Design the pivot that joins a brass link to the adjustable lever of a dial gauge.

Three flat parts lie on it, from front to back:

1. the link, 0.8 mm thick with a 1.6 mm eye, which must turn freely with about 0.2 mm of air on each face;
2. the lever, 1 mm thick, with a slot 1.6 mm wide along which the pin is shifted when the gauge is set;
3. a slider, 2 mm thick with a 1.1 mm hole, clamped against the lever's back. The pin belongs to it for good.

There is 2.9 mm of room in front of the lever and 3.1 mm behind the slider. The link pushes sideways with at most 0.09 N and rocks through some 20° at each reading. The joint gets a trace of oil. Yearly need: 30,000.

One shoulder does two jobs. At 1.5 mm diameter it runs with 0.1 mm of play in the link's eye and also guides the slider in the lever's slot. Its length is 2.2 mm: 1 mm for the lever, 0.8 mm for the link and 0.4 mm of free play.

Below it a 1 mm shank passes through the slider and is staked behind to about 1.45 mm, so the pin cannot work loose. The step from 1.5 to 1 mm bears on the slider's face and stops the staking from pinching the link.

A 2.6 mm head, 0.6 mm high, covers the eye by 0.5 mm all round. The pin stands 1.8 mm in front of the lever and 0.6 mm behind the slider, well within the room.

Nickel silver runs well against the brass link. The shape only steps down from the head, so it is cold-headed from wire with no cutting.

The model, in OpenSCAD:

```openscad
// Span pin, drawn as staked in the slider, which it keys in the lever's slot. SECTOR_T is the lever's thickness.
// z = 0 is the slider's front face, and the head is at the top.

$fn = 96;

EDGE_BREAK = 0.4;
END_PLAY = 0.2;
UPSET = 1.45;
UPSET_H = 0.6;
SECTOR_T = 1;
SLIDER_T = 2;
LINK_T = 0.8;
LINK_EYE = 1.6;
PIVOT_HEAD_D = 2.6;
PIVOT_HEAD_H = 0.6;
PIVOT_SHANK = 1;
PIVOT_PLAY = 0.1;
SHOULDER_H = LINK_T + 2 * END_PLAY;

// Half profile of a length of one diameter along the axis.
module round_step(d, z0, z1) {
    translate([0, min(z0, z1)])
        square([d / 2, abs(z1 - z0)]);
}

// Half profile of a head with its outer top edge rounded by r.
module rounded_head(d, z0, z1, r) {
    polygon(concat(
        [[0, z0], [d / 2, z0]],
        [for (i = [0 : 24])
            let (a = 90 * i / 24)
            [d / 2 - r + r * cos(a), z1 - r + r * sin(a)]],
        [[0, z1]]
    ));
}

// Half profile of a tenon below z = 0, upset behind a sheet as thick as grip.
module riveted_tenon(d, grip) {
    round_step(d, 0, -grip);
    round_step(UPSET * d, -grip, -grip - UPSET_H);
}

shoulder = SECTOR_T + SHOULDER_H;
grip = SLIDER_T;

rotate_extrude() {
    rounded_head(PIVOT_HEAD_D, shoulder, shoulder + PIVOT_HEAD_H, EDGE_BREAK);
    round_step(LINK_EYE - PIVOT_PLAY, 0, shoulder);
    riveted_tenon(PIVOT_SHANK, grip);
}
```
